An M14 bolt clamps a trolley's side frame to a plate, and this part takes the bolt's thread from the plate's far side. It has to slide along with the frame when the width is changed.
- The plate has a groove 23 mm wide and 7 mm deep. From its floor, a slot 39.3 × 16 mm with 5 mm corners runs 12.05 mm through to the frame.
- Lugs 1 mm thick, staked from the edges of the groove's mouth once this part is in, leave 20.6 mm open; they must hold this part in when its bolt is out.
- Travel in the slot: 18 mm.
- The bolt enters from the frame's side and ends 3.95 mm past the groove's floor.
- It is tightened to 135 N m, about 48 kN, with no spanner on this part.
- 1,200 a year.

The slot can do the spanner's work. A neck 15.7 mm wide slides in its 16 mm but can't turn, and a length of 21 mm leaves the 18 mm of travel. The neck is 11.5 mm high, 0.55 less than the slot is deep, so the frame is pulled onto the plate before it touches the nut.

The head is 28.6 × 22.2 mm and bears on about 3.1 mm of floor along each side of the slot. That is 178 mm² for 48 kN, or 270 MPa. It is wider than the gap between the lugs, so it can't fall out, and 5.5 mm thick, so it slides freely below them.

The M14 thread runs through head and neck. The bolt engages 15.4 mm of it, more than its own diameter. I saw slices from 42CrMo4 bar sold hardened and tempered. The head keeps the bar's section, so only neck and thread are machined, in one set-up.

CAD program (OpenSCAD, mm):

```openscad
// Slot nut. The head's bearing face lies on z = 0; the neck slides in the plate's slot and can't turn there.

$fn = 96;

slot_w = 16;  // throat and neck as DIN 508 has them for M14
slot_r = 5;
slot_play = 0.3;
neck_l = 21;  // of a slot nut
neck_h = 11.5;
tee_w = 22.225;  // its head
tee_l = 28.575;
tee_t = 5.5;
bolt_d = 14;
eps = 0.01;

module rounded_rectangle(l, w, r) {
    offset(r = r)
        square([l - 2 * r, w - 2 * r], center = true);
}

difference() {
    union() {
        translate([-tee_l / 2, -tee_w / 2, -tee_t])
            cube([tee_l, tee_w, tee_t]);
        translate([0, 0, -eps])
            linear_extrude(height = neck_h + eps)
                rounded_rectangle(neck_l, slot_w - slot_play, slot_r);
    }
    translate([0, 0, -tee_t - eps])
        cylinder(d = bolt_d, h = tee_t + neck_h + 2 * eps);
}
```
